- Closes the outer end of a wheel hub full of grease, holds a gear ring, and carries the hub cap.
- Datum: hub's end face; z points outward.
- Hub: 89.97 mm bore, free to z -7. Six M3 threads on a 96 mm circle, two 3 mm pins at 30 and 210° between them.
- Gear ring: 80.04 mm outside, z -4.5 to 5.5, brings in 10 N m. It is toothed right through before it is fitted.
- Inside, planets sweep 68 mm up to z 5.5, washers 58 mm up to z 6.2, and pin heads 56 mm up to z 8. A 9 mm shaft runs on a pad in the cap.
- Cap: seats at z 15.5 on a 76 mm locating bore, with three M5 screws on a 65 mm circle. Its skirt starts at z 8.
- The wheel's rim, 102 mm inside, slides off over everything.
- No grease may escape.
- Yearly need: 400.

A toothed ring can't be broached in a part that is nearly closed at one end, so this plate takes the finished ring in an 80 mm seat. The 0.04 mm interference holds an estimated 80 N m against the 10 N m that arrive. The seat is ground true to the spigot, which centres the ring in the hub.

C45 is enough, since the plate has no teeth of its own. It is turned from hollow bar, drilled and blackened.

The 101.6 mm flange passes through the rim. The bore steps down from 70.5 to 58 to 40 mm, following planets, pin heads and shaft.

Two O-ring grooves, each 1.15 mm deep for a 1.5 mm cord, seal the joints: one round the spigot, one in the end face. The M5 holes lie outside the face seal and end 1 mm short of the inside, so grease can't creep along the threads. That needs flat bottoms: the point of an ordinary 4.2 mm drill is 1.3 mm long and would break through below the full 7.5 mm depth. So the drill's tip stops at 7.5 mm, a flat-bottomed cutter squares the hole to the same depth, and a bottoming tap cuts the thread.

The model, in build123d:

```python
"""End plate.

Z points outward from the spigot's inner end, 6 mm inside the hub's end face: Z here is the brief's z plus 6.
A station U_... is a distance along the wheel's axle; the hub's end face is at U_HUB_FACE.
"""

import math
from build123d import *

EDGE, FINE_EDGE = 0.5, 0.3  # broken edges
LEAD_IN = 0.8
SLIP = 0.04  # a pilot's clearance, off the shaft
CORE = {3: 2.5, 4: 3.3, 5: 4.2, 6: 5.0, 8: 6.8}
CLEAR = {3: 3.4, 4: 4.5, 5: 5.5, 6: 6.6, 8: 9.0}
TYRE_W = 50
U_WHEEL = 29
U_RIM_FACE = U_WHEEL + TYRE_W
BLOCK_T = 45
RECESS_DEPTH = 18.5
FIRST_FACE, SECOND_FACE = 10, 18
MAIN_BEARING = (70, 90, 10)  # 6814
LIP_SEAL = (75, 90, 8)
BEARING_SHIM = (MAIN_BEARING[0] + 0.2, LIP_SEAL[0], 0.5)  # picked from 0.4 to 0.9 thick to take out the main bearings' play
CAP_O_RING = (45, 1.5)
O_GROOVE_W, O_GROOVE_DEPTH = 2, 1.15  # 23 % squeeze
U_SPINDLE = BLOCK_T / 2 - RECESS_DEPTH
SPINDLE_FLANGE_T = 8
U_HUB = U_SPINDLE + SPINDLE_FLANGE_T + 1
U_REAR_BEARING = U_HUB + LIP_SEAL[2] + 0.5
U_SECOND = U_REAR_BEARING + MAIN_BEARING[2] + 1
U_FRONT_BEARING = U_SECOND + SECOND_FACE + 1
U_SHIM = U_FRONT_BEARING + MAIN_BEARING[2]
U_LIP = U_SHIM + BEARING_SHIM[2]
U_FIRST = U_LIP + 2
U_HUB_FACE = U_FIRST + 4.5
HUB_BORE = MAIN_BEARING[1] - 0.03  # N7: the outer rings turn under the load
RING_SCREW_CIRCLE = 96
RING_SCREWS = 6
RING_DOWEL, RING_DOWEL_ANGLES = (3, 10), (30, 210)
RING_D = 80  # its press fit holds about 80 N m, against the first stage's 10
RING_FLANGE_D, RING_FLANGE_T, RING_SPIGOT_L, RING_STEP_D, RING_STEP_L, RING_NOSE_D = 101.6, 4.5, 6, 88, 3, 76
RING_SHOULDER_D, RING_HEADROOM_D, RING_WALL, RING_WEB, RING_BORE = 70.5, 58, 8.5, 5.5, 40
CAP_THREAD_DEPTH, CAP_DRILL_DEPTH = 6.2, 7.5  # blind, so that no grease passes the O-ring
U_RING = U_HUB_FACE - RING_SPIGOT_L
U_RING_STEP = U_HUB_FACE + RING_FLANGE_T + RING_STEP_L
CAP_PROUD = 13
CAP_SCREW_CIRCLE = 65
CAP_SCREWS = 3
CAP_CROWN_T = 8
U_CAP_TOP = U_RIM_FACE + CAP_PROUD
U_CAP_SEAT = U_CAP_TOP - CAP_CROWN_T
U_RING_WALL = U_CAP_SEAT - RING_WALL
U_RING_GROOVE = U_RING + 1.5


class Round(float):
    """The radius of a corner in a half section; a plain number there is a chamfer."""


def from_station(origin, *corners):
    """The corners (diameter, station, edge) of a turned piece, measured from its own back face."""
    return [(d, u - origin, *edge) for d, u, *edge in corners]


END_PLATE = from_station(
    U_RING,
    (RING_D, U_RING, EDGE), (HUB_BORE - SLIP, U_RING, FINE_EDGE), (HUB_BORE - SLIP, U_HUB_FACE),
    (RING_FLANGE_D, U_HUB_FACE), (RING_FLANGE_D, U_HUB_FACE + RING_FLANGE_T, FINE_EDGE),
    (RING_STEP_D, U_HUB_FACE + RING_FLANGE_T), (RING_STEP_D, U_RING_STEP, FINE_EDGE),
    (RING_NOSE_D - SLIP, U_RING_STEP, Round(1)), (RING_NOSE_D - SLIP, U_CAP_SEAT, LEAD_IN),
    (RING_BORE, U_CAP_SEAT, EDGE), (RING_BORE, U_CAP_SEAT - RING_WEB), (RING_HEADROOM_D, U_CAP_SEAT - RING_WEB),
    (RING_HEADROOM_D, U_RING_WALL), (RING_SHOULDER_D, U_RING_WALL), (RING_SHOULDER_D, U_FIRST + FIRST_FACE), (RING_D, U_FIRST + FIRST_FACE))
RING_SEAL_GROOVE = (HUB_BORE - 2 * O_GROOVE_DEPTH, HUB_BORE, U_RING_GROOVE - U_RING, O_GROOVE_W)
CAP_SEAL_GROOVE = (sum(CAP_O_RING) - O_GROOVE_W, sum(CAP_O_RING) + O_GROOVE_W, U_CAP_SEAT - O_GROOVE_DEPTH - U_RING, O_GROOVE_DEPTH)


def polar(radius, degrees):
    return radius * math.cos(math.radians(degrees)), radius * math.sin(math.radians(degrees))


def half_section(corners):
    """The sketch that a turned piece is revolved from."""
    with BuildSketch(Plane.XZ) as section:
        Polygon(*[(d / 2, z) for d, z, *_ in corners], align=None)
        for d, z, *edge in corners:
            if edge:
                corner = section.vertices().sort_by_distance((d / 2, z, 0))[0]
                (fillet if isinstance(edge[0], Round) else chamfer)(corner, float(edge[0]))
    return section.sketch


def groove_section(inner, outer, start, width):
    return half_section([(inner, start), (outer, start), (outer, start + width), (inner, start + width)])


with BuildPart() as plate:
    revolve(half_section(END_PLATE), Axis.Z)
    for groove in (RING_SEAL_GROOVE, CAP_SEAL_GROOVE):
        revolve(groove_section(*groove), Axis.Z, mode=Mode.SUBTRACT)
    with PolarLocations(RING_SCREW_CIRCLE / 2, RING_SCREWS):
        Hole(CLEAR[3] / 2)
    with Locations([polar(RING_SCREW_CIRCLE / 2, a) for a in RING_DOWEL_ANGLES]):
        Hole(RING_DOWEL[0] / 2)
    with Locations((0, 0, U_CAP_SEAT - U_RING)), PolarLocations(CAP_SCREW_CIRCLE / 2, CAP_SCREWS):
        Hole(5 / 2, CAP_THREAD_DEPTH)
        Hole(CORE[5] / 2, CAP_DRILL_DEPTH)

result = plate.part
```
